Behind the silicone piston of a 50 ml refillable syringe we need a plate that spreads the push of the plunger rod over the rubber.

The rod has a 7.9 mm shoulder with a 6.3 mm spigot standing 1.4 mm forward of it. The piston's rear face is 24.7 mm across with a 5.8 mm hole, and it is kept lightly squeezed against the plate. All of this slides in a 26.6 mm glass bore.

When the syringe is filled, the plate is also the back stop. It passes through a gasket with a 23 mm bore and lands on a flat brass floor that has a 13 mm hole for the rod.

With a blocked needle the rod pushes with 280 N. The plate stays out of the drug but meets silicone oil, washing water and steam at 134 °C. Plan for 4,000 a year.

Without a plate, the 7.9 mm rod would dig into soft rubber. A flat ring turned from brass C360 bar does the job and needs no press tool; tumbling and chrome finish it for washing and steam.

I make it 22 mm across. That backs most of the piston's rear face, passes the gasket's 23 mm bore with 0.5 mm to spare all round, and overlaps the floor's 13 mm hole to make a firm stop. The rear rim is rounded to 0.8 mm, which leads it into the gasket.

The 6.5 mm hole centres on the spigot with 0.1 mm all round. The thickness is 1.5 mm, so the 1.4 mm spigot stays below the front face and the plate seats on the shoulder.

At 280 N the rubber's load acts about 4.1 mm outside the shoulder's edge. Counted as plain radial strips, that is 280 × 4.1/(π × 7.9 × 1.5²/6) = 123 MPa, below the roughly 200 MPa at which drawn brass yields.

The part in build123d (millimetres):

```python
"""Piston plate."""

from build123d import *

PLATE_D, PLATE_T, PLATE_BORE = 22, 1.5, 6.5
PLATE_OUT = [(PLATE_D / 2, 0), (PLATE_D / 2, PLATE_T, 0.8)]


def outline(corners):
    with BuildLine() as rim:
        FilletPolyline([c[:2] for c in corners], radius=[c[2] if len(c) > 2 else 0 for c in corners], close=True)
    return Face(rim.wire())


def turned(profile, bore=0):
    """A profile, closed along its bore and revolved about z."""
    return Solid.revolve(Plane.XZ * outline([(bore / 2, profile[0][1]), *profile, (bore / 2, profile[-1][1])]), 360, Axis.Z)


with BuildPart() as plate:
    add(turned(PLATE_OUT, PLATE_BORE))

result = plate.part
```
